A 21 kg battery stands on the steel floor of a driving robot, and two of these hold it down. Lifting the robot may jolt the battery upward with its own weight, 206 N over the pair. Driving adds little, at 1 m/s².

The battery's case has a groove for each, 30.6 mm wide, running up one side, over the top and down the other. Between the grooves' floors the case is 220 mm wide and 200 mm high, with 4 mm radii at the top corners. The floor has M5 threads 130.3 mm to either side of the battery's middle, and is free out to 145 mm.

The battery must come out through a side hatch for service. The place is dry. 40 a year.

Webbing would stretch, and would need a buckle and two anchors. A bent steel hat holds it with two screws, and lifts off in one piece.

It is 30 × 3 mm flat bar in S235, bent four times, drilled in a jig and zinc plated. The bar's own width fits the groove, so no edge is cut. Hot-rolled bar may come 0.75 mm too wide, though, and would then jam, so it is measured first and only bar of 30.4 mm or less is used. Inside it measures 220.6 × 200 mm: 0.3 mm of room at each side, and contact on top. The inner bend radius of 3 mm clears the case's 4 mm corners.

The feet are 28 mm long and end 138.3 mm from the middle. Each takes 52 N on a lever of 17 mm from screw to leg, 0.9 N m in all, which makes about 20 MPa. The 5.5 mm holes sit 8 mm from the foot's end.

CAD program (build123d, mm):

```python
"""Battery strap."""

from collections import namedtuple
from math import radians, tan
from build123d import *

CLEAR = {3: 3.4, 4: 4.5, 5: 5.5, 6: 6.6, 8: 9, 10: 11}  # ISO 273 medium
DRILL_POINT = 118
Z = Vector(0, 0, 1)
BOTH = (1, -1)


class Sizes:
    def __init__(self, name, **sizes):
        self.name = name
        vars(self).update(sizes)


BATTERY = (220, 440, 200)
BATTERY_STRAP = Sizes("Battery strap", span=BATTERY[0] + 0.6, high=BATTERY[2], wide=30, foot=28, t=3, r=3)
Bore = namedtuple("Bore", "kind at along d depth pitch through")


def drilled(places, along, d, depth, kind="drill", through=True):
    return [Bore(kind, Vector(at), along, d, depth, 0, through) for at in places]


def pilot(hole):
    """Diameter and full depth of the drill that opens a hole."""
    if hole.kind == "tap":
        return round(hole.d - hole.pitch + 0.01, 1), hole.depth + 3 * hole.pitch
    if hole.kind == "ream":
        return hole.d - 0.2, hole.depth + 0.5
    return hole.d, hole.depth


def cut_holes(holes):
    cutters = []
    for hole in holes:
        outline = [(0, 0), (hole.d / 2, 0), (hole.d / 2, hole.depth)]
        if hole.through or hole.kind == "flat":
            outline.append((0, hole.depth))
        else:
            d, depth = pilot(hole)
            outline += [(d / 2, hole.depth), (d / 2, depth)] * (d < hole.d) + [(0, depth + d / 2 / tan(radians(DRILL_POINT / 2)))]
        cutter = Solid.revolve(Face(Wire.make_polygon([(r, 0, z) for r, z in outline])), 360, Axis.Z)
        cutters.append(Plane(hole.at, z_dir=hole.along) * cutter)
    add(cutters, mode=Mode.SUBTRACT)


def hat_screws(hat):
    return [Vector(side * (hat.span / 2 + hat.foot - 8), 0) for side in BOTH]


def folded(plane, corners, t, r):
    """The section of a sheet that is bent along these corners of its middle line."""
    with BuildSketch(plane) as section:
        with BuildLine():
            FilletPolyline(*corners, radius=r + t / 2)
        trace(line_width=t)
    return section.sketch


hat = BATTERY_STRAP

x, top, mid = (hat.span + hat.t) / 2, hat.high + hat.t / 2, hat.t / 2
side = [(x, top), (x, mid), (hat.span / 2 + hat.foot, mid)]
with BuildPart() as strap:
    extrude(folded(Plane.XZ, [(-u, z) for u, z in side[::-1]] + side, hat.t, hat.r), hat.wide / 2, both=True)
    cut_holes(drilled(hat_screws(hat), Z, CLEAR[5], hat.t))

result = strap.part
```
